This gear turns the lead screw of a tiny linear servo, and it also keeps the screw from being pulled through the frame. Measure outward from the frame's end face, along the screw's axis, with the end play centred.

- Frame: nylon, with a 1.15 mm bearing hole. Its face leans 0.6 degrees.
- Screw: a 1.1 mm journal, then a knurled 1.2 mm seat from 0.4 to 1.8 mm, then a 1.8 mm head.
- End play: the gear stands 0.1 mm off the frame.
- Pinion: 9 teeth, module 0.2, 20 degrees, shift +0.35, from 0.55 to 2.15 mm, on centres of 4.3 mm. The ratio is 34:9.
- Circuit board: 3.8 mm below the screw's axis.

At stall the gear carries 0.45 N mm and 0.9 N of thrust. It runs at 12,000 rpm, greased. Friction costs us servo force. Two go in each airplane, 10,000 a year.

Friction under thrust grows with the radius at which it acts. The gear therefore meets the frame on a narrow ring, 1.8 mm outside, close round the journal. Its mean radius is about 0.74 mm. A flat 2.8 mm hub would rub at about 1 mm. On the leaning face either one first touches at one edge, the hub at 1.4 mm from the axis and the ring at only 0.9 mm. Once the ring has bedded in, by 0.02 mm, its 1.5 mm² carries 0.9 N at 0.6 MPa.

From the ring a short cone opens to 2.4 mm, where the 2.8 mm hub begins. Together they set the teeth 0.8 mm out from the thrust face. They are 0.9 mm wide and lie within the pinion's width.

The 34 teeth have a shift of -0.35 to match the pinion, and 0.04 mm of backlash taken off them. The tip diameter is 7.06 mm, which clears the board by 0.27 mm. A tooth sees only 0.45 / 3.4 = 0.13 N.

Moulded acetal slides well on nylon. The bore is 1.15 mm, 0.05 mm tight on the knurled seat.

CAD program (CadQuery, mm):

```python
"""Servo gear, from its thrust face at z = 0 outward; with the end play centred, that face is 0.1 mm off the frame."""

from math import acos, cos, degrees, pi, radians, sin, tan
import cadquery as cq

TIGHT = 0.05  # interference of the bore on the screw's knurled seat
SHIFT = 0.35
BACKLASH = 0.2
SERVO_MODULE = 0.2
SERVO_GEAR_TEETH = 34
JOURNAL_D = 1.1
GEAR_SEAT_D = 1.2
SERVO_GEAR_W = 0.9
SERVO_HUB_D = 2.8
SERVO_HUB_L = 0.8
THRUST_RING = 0.35
THRUST_L = 0.3


def polar(r, angle):
    return r * cos(radians(angle)), r * sin(radians(angle))


def teeth(module, count, shift, backlash=0.0):
    """Outline of an involute spur gear of 20 degrees, with a tooth on +x."""
    pressure = radians(20)
    pitch = module * count / 2
    base, tip, root = pitch * cos(pressure), pitch + module * (1 + shift), pitch - module * (1.25 - shift)
    involute = lambda a: tan(a) - a
    half = lambda r: degrees((pi / 2 + 2 * shift * tan(pressure) - backlash) / count + involute(pressure) - involute(acos(min(base / r, 1))))
    heel = root + module / 4  # the gap between two teeth ends in one arc
    foot = max(base, heel)
    radii = [foot + (tip - foot) * k / 3 for k in range(4)]
    outline = cq.Workplane("XY").moveTo(*polar(heel, -half(foot)))
    for n in range(count):
        mid = 360 * n / count
        if foot > heel:
            outline = outline.lineTo(*polar(foot, mid - half(foot)))
        outline = (
            outline.spline([polar(r, mid - half(r)) for r in radii[1:]], includeCurrent=True)
            .lineTo(*polar(tip, mid + half(tip)))
            .spline([polar(r, mid + half(r)) for r in radii[-2::-1]], includeCurrent=True)
        )
        if foot > heel:
            outline = outline.lineTo(*polar(heel, mid + half(foot)))
        outline = outline.threePointArc(
            polar(root, mid + 180 / count), polar(heel, mid + 360 / count - half(foot))
        )
    return outline.close()


hub = cq.Workplane("XY", origin=(0, 0, THRUST_L)).circle(SERVO_HUB_D / 2).extrude(SERVO_HUB_L - THRUST_L)
thrust_r = JOURNAL_D / 2 + THRUST_RING
thrust = cq.Workplane(obj=cq.Solid.makeCone(thrust_r, thrust_r + THRUST_L, THRUST_L))

result = (
    teeth(SERVO_MODULE, SERVO_GEAR_TEETH, -SHIFT, BACKLASH)
    .extrude(SERVO_GEAR_W)
    .translate((0, 0, SERVO_HUB_L))
    .union(hub)
    .edges(cq.selectors.NearestToPointSelector((0, 0, SERVO_HUB_L)))
    .fillet(SERVO_GEAR_W / 3)
    .union(thrust)
    .faces("<Z")
    .workplane(origin=(0, 0, 0))
    .hole(GEAR_SEAT_D - TIGHT)
)
```
